Used tips drop into a bin at each side of the deck, and I'd like you to do its wall: two long sides and the inner end. The floor and the flat outer end already exist as one bent sheet, 1.5 mm thick and 139 mm wide, with an inside bend radius of 1.5 mm. The floor ends in a half circle of 69.5 mm radius, centred 175.5 mm from the outer end's face. That end is 290 mm high and its last 10 mm lean out by 6 mm.

A pipetting head comes down into the bin. Its widest part measures 88 × 136 mm, with 4 mm corners. Its centre is on the bin's middle line, 158 mm from the outer face, with the long side along the bin. Neighbouring plate stands leave 81 mm on one side of the middle line, and 255 mm along it. At the right-hand bin the wash station is nearer on that same side: 74.5 mm from the middle line, and 227 mm high from the deck. The bin just rests on the deck, and nothing there locates it.

Wet tips, regular washing, 3 kg inside. Volume is 400 a year.

One strip of 1.5 mm 5052 makes all three sides. Rolling the inner end to the floor's 69.5 mm radius avoids two corner welds and leaves no corner to trap liquid. The head's widest part still clears the round end by over 2 mm, but only with the bin exactly in its place. Set down 3.5 mm too far out, the round end is hit by the head. So I'm asking the deck's designer for four pins round each bin, 5 mm thick, standing 8 mm out of the deck and 0.5 mm clear of the bin. Two stand outside the outer end, 63 mm either side of the middle line. Two stand at the round end, 58 mm either side of that line and 219 mm from the outer face. They hold the round end within 1 mm each way, which leaves the head over 1.5 mm. The head mustn't be sent down into the bin without them. The weld is ground flush on the outside, so that it passes the pins.

The wall stands on the floor, so it starts 1.5 mm up. At the outer end its lower corners are cut off by 1.5 mm, because the other sheet's bend fills that corner and would hold the wall away from its seam. The cut is no bigger than the bend's inside radius: at 3 mm it would leave a hole 1.5 mm wide at floor level in each corner, and the bin would drip. At 1.5 mm it still clears the bend and leaves under 0.5 mm for the weld to close.

Along the straight sides the top matches the end: it rises to 290 mm and leans out by 6 mm over the last 10 mm. That stiffens the long edges, and at 75.5 mm from the middle it stays inside the 81 mm. It passes above the wash station, which the upright side clears by 5 mm. A leaning lip can't follow the rolled part without stretching. It stops 10 mm before the curve, and the round end finishes plain at 274 mm. The lips are bent, the end is rolled, and the bin is coated after welding.

The model, in build123d:

```python
"""Bin wall."""

from build123d import *

FRONT = (1, 0, 0)
RIGHT = (0, 1, 0)
UP = (0, 0, 1)
SIDES = (-1, 1)
CUT = Mode.SUBTRACT
BIN, BIN_T, BIN_LIP = (139, 245, 290), 1.5, (6, 10)
ACROSS = {"X": Plane.YZ, "Y": Plane.XZ, "Z": Plane.XY}


def outline(corners):
    """A face through corners (u, v), or (u, v, radius)."""
    with BuildSketch() as sketch:
        points = [c[:2] for c in corners]
        turn = sum(a[0] * b[1] - a[1] * b[0] for a, b in zip(points, points[1:] + points[:1]))
        Polygon(*(points if turn > 0 else points[::-1]), align=None)
        for u, v, *radius in corners:
            if radius and radius[0]:
                fillet(sketch.vertices().sort_by_distance((u, v, 0))[0], radius[0])
    return sketch.sketch


def prism(axis, sketch, span, mode=Mode.ADD):
    """Extrudes a sketch along an axis, between two coordinates. The sketch reads (y, z), (x, z) or (x, y)."""
    way = Vector({"X": FRONT, "Y": RIGHT, "Z": UP}[axis])
    extrude(Location(way * min(span)) * (ACROSS[axis] * sketch), amount=abs(span[1] - span[0]), dir=way, mode=mode)


def parallel(line, far, closed=False):
    """The corners of a line that runs beside this one, on its left."""
    points = [Vector(c[0], c[1]) for c in line]
    normals = [Vector(a.Y - b.Y, b.X - a.X).normalized() for a, b in zip(points, points[1:] + points[:closed])]
    pairs = zip(normals[-1:] + normals, normals) if closed else zip(normals[:1] + normals, normals + normals[-1:])
    return [(*tuple(p + (m + n) * (far / (1 + m.dot(n))))[:2], m.cross(n).Z) for p, (m, n) in zip(points, pairs)]


def fold(axis, line, t, span, mode=Mode.ADD):
    """A bent strip of sheet. line: one of its faces, the metal lies on its left (t > 0); a corner's third number is its inside radius, else t."""
    near, far = [], []
    for corner, (u, v, turn) in zip(line, parallel(line, t)):
        inside = corner[2] if corner[2:] else abs(t)
        radii = (0, 0) if abs(turn) < 1e-6 else (inside + abs(t), inside) if turn * t > 0 else (inside, inside + abs(t))
        near.append((*corner[:2], radii[0]))
        far.append((u, v, radii[1]))
    prism(axis, outline(near + far[::-1]), span, mode)


def sided(line, side, index=1):
    """The same corners on the left (-1) or right (1)."""
    return [tuple(side * c if k == index else c for k, c in enumerate(corner)) for corner in line]


half, (lip_out, lip_up), t = BIN[0] / 2, BIN_LIP, BIN_T
rim, bend = BIN[2] - lip_up - 6, BIN[1] - half
with BuildPart() as wall:
    with BuildSketch() as end:
        with Locations((0, bend)):
            Circle(half)
            Circle(half - t, mode=CUT)
            Rectangle(BIN[0], BIN[0], align=(Align.CENTER, Align.MAX), mode=CUT)
    prism("Z", end.sketch, (t, rim))
    for side in SIDES:
        prism("X", outline([(t, 2 * t), (2 * t, t), (bend, t), (bend, rim), (t, rim)]), (side * half, side * (half - t)))  # the cut corner just clears the other sheet's bend
        fold("Y", sided([(half, rim), (half, BIN[2] - lip_up), (half + lip_out, BIN[2])], side, 0), side * t, (t, bend - 10))

result = wall.part
```
